In a glider's hull, the free end of a long beam carries a round plate of radius 97 mm. Four small feet on the plate's rear face centre it in the hull tube, whose bore radius is 101 mm and shrinks by 0.16 mm at depth. Each foot has an M5 thread in the plate, 88.7 mm from the hull's axis and at 45° to the vertical.

The tube is slid on from the front, over the plate, and must lift the sagging beam without damage to its honed bore. Weight on the plate comes to about 100 N, all of it on one foot if the hull lies rolled. Behind the plate 70 mm is free. The place is dry; 160 feet a year.

A round foot can be screwed on at any angle and still fit, so the skid is a plain turned piece. At Ø24 it reaches 100.7 mm from the axis if it sits centred on its thread. That leaves 0.3 mm of play for sliding the tube on, and 0.14 mm when the sea has squeezed the hull. But the Ø5.5 hole lets the foot sit 0.25 mm off centre, and two opposite feet that both sit outward would each be clamped by 0.11 mm at depth. So each foot must be pushed towards the hull's axis while its screw is tightened: the play is then 0.55 mm, and 0.39 mm at depth, and the tube never clamps it.

The end against the plate starts at Ø16 and widens over 7 mm to full size. The narrow end lies just inside the plate's rim, so the tube's edge passes the plate, meets the cone and lifts the beam as it goes on. A short cylinder behind the cone carries the load.

Acetal slides dry and is far softer than the tube's bore, so the foot wears and not the tube. It is 15 mm long with a plain Ø5.5 hole for an M5 screw, and bar stock needs no tooling.

The part in CadQuery (millimetres):

```python
"""Skid. Its cone lifts the beam's end as the fore tube is slid on."""

import cadquery as cq

SKID_D = 24
SKID_L = 15
CLEARANCE = {3: 3.4, 4: 4.5, 5: 5.5, 6: 6.6}

SKID_OUTSIDE = [(SKID_D / 2 - 4, 0), (SKID_D / 2, 7), (SKID_D / 2, SKID_L - 2), (SKID_D / 2 - 1, SKID_L)]

# Half the section of a round piece, as (radius, z).
skid = (
    cq.Workplane("XZ")
    .polyline([(0, 0), *SKID_OUTSIDE, (0, SKID_L)])
    .close()
    .revolve(360, (0, 0), (0, 1))
    .cut(cq.Workplane("XY").circle(CLEARANCE[5] / 2).extrude(SKID_L))
)

result = skid
```
